- Fastens a decorative bar to the disc of a pool cleaner's wheel and covers the hub.
- Datum: the bar's outer face on the wheel's axis, z outward.
- The bar is 1.8 thick, with a 21 mm hole. The disc behind it is 1.8 thick, with a 20 mm hole.
- The axle's end cap stands still while the wheel turns. It is 16 across and reaches z -1.1 as drawn, and z 0 when the end float of wheel and axle is used up.
- The wheel carries no load here; the part must survive handling and knocks on the pool wall.
- Goes on from outside in one push, before the disc is fitted to the wheel, so the disc can be backed up.
- Chlorinated water up to 35 °C, then sun.
- 80,000 a year, four to a machine.

One push and no loose fastener means a snap fit. Moulded PP suits it, because the legs are short and must bend a good deal once. It must be a UV-stabilised grade, as plain PP turns brittle in the sun.

The head is 27 across and covers the 21 mm hole with 3 mm to spare all round. It is a low dome, 2.1 high, with a thin edge that a knock slides over.

Behind it stands a ring 19.8 across, which two crossed slots 10 wide part into four legs. Their barbs are 20.8 across and catch behind the 3.6 mm stack with 0.05 of play. Each leg bends in 0.4 to pass the 20 mm hole, roughly 6% strain as a simple beam 1.4 thick and 3.65 long, which PP bears once.

Inside, the legs leave at least 17 mm for the 16 mm axle cap, and the dome's underside clears its crown by at least 1.4 as drawn, and still by 0.3 when the end float is used up. Two slides form the barbs, while the core stands between the legs.

The model, in build123d:

```python
"""Hub cap."""

from functools import cache
from math import radians, tan
from build123d import *

DISC_BACK = 27.4
DISC_FACE = 29.2
DISC_HOLE = 20
BAR_T = 1.8
HUB_CAP_D = 27
HUB_CAP_GAP = 10  # between its four snap legs


def outline(plane, *points):
    """A closed outline on a plane; a point's third number rounds that corner."""
    with BuildSketch(plane) as sketch:
        with BuildLine():
            Polyline(*[point[:2] for point in points], close=True)
        make_face()
        for u, v, radius in [point for point in points if len(point) == 3]:
            fillet(sketch.vertices().sort_by_distance((u, v, 0))[0], radius)
    return sketch.sketch


def block(length, width, base, top, draft=1.0, radius=0.0):
    """A block that has its size at base and narrows toward top."""
    lean = abs(top - base) * tan(radians(draft))
    with BuildPart() as part:
        for z, less in ((base, 0), (top, lean)):
            with BuildSketch(Plane.XY.offset(z)):
                if radius:
                    RectangleRounded(length - 2 * less, width - 2 * less, radius - less)
                else:
                    Rectangle(length - 2 * less, width - 2 * less)
        loft(ruled=True)
    return part.part


def hub_cap_gap():
    """One of the two crossed slots that part the cap's skirt into legs."""
    return block(HUB_CAP_GAP, 4 * HUB_CAP_D, 0, -HUB_CAP_GAP, -1)


@cache
def make_hub_cap():
    r, grip = DISC_HOLE / 2 - 0.1, DISC_BACK - DISC_FACE - BAR_T
    with BuildPart() as cap:
        revolve(outline(Plane.XZ, (0, 0.4), (r - 1.4, 0.2), (r - 1.3, grip - 2.2), (r - 0.2, grip - 2.2), (r + 0.5, grip - 0.5), (r + 0.5, grip - 0.05), (r, grip - 0.05), (r, 0),
                        (HUB_CAP_D / 2, 0), (HUB_CAP_D / 2, 0.8), (HUB_CAP_D / 2 - 1.5, 1.7), (0, 2.1)), Axis.Z)
        with PolarLocations(0, 2, angular_range=180):
            add(hub_cap_gap(), mode=Mode.SUBTRACT)
    return cap.part


result = make_hub_cap()
```
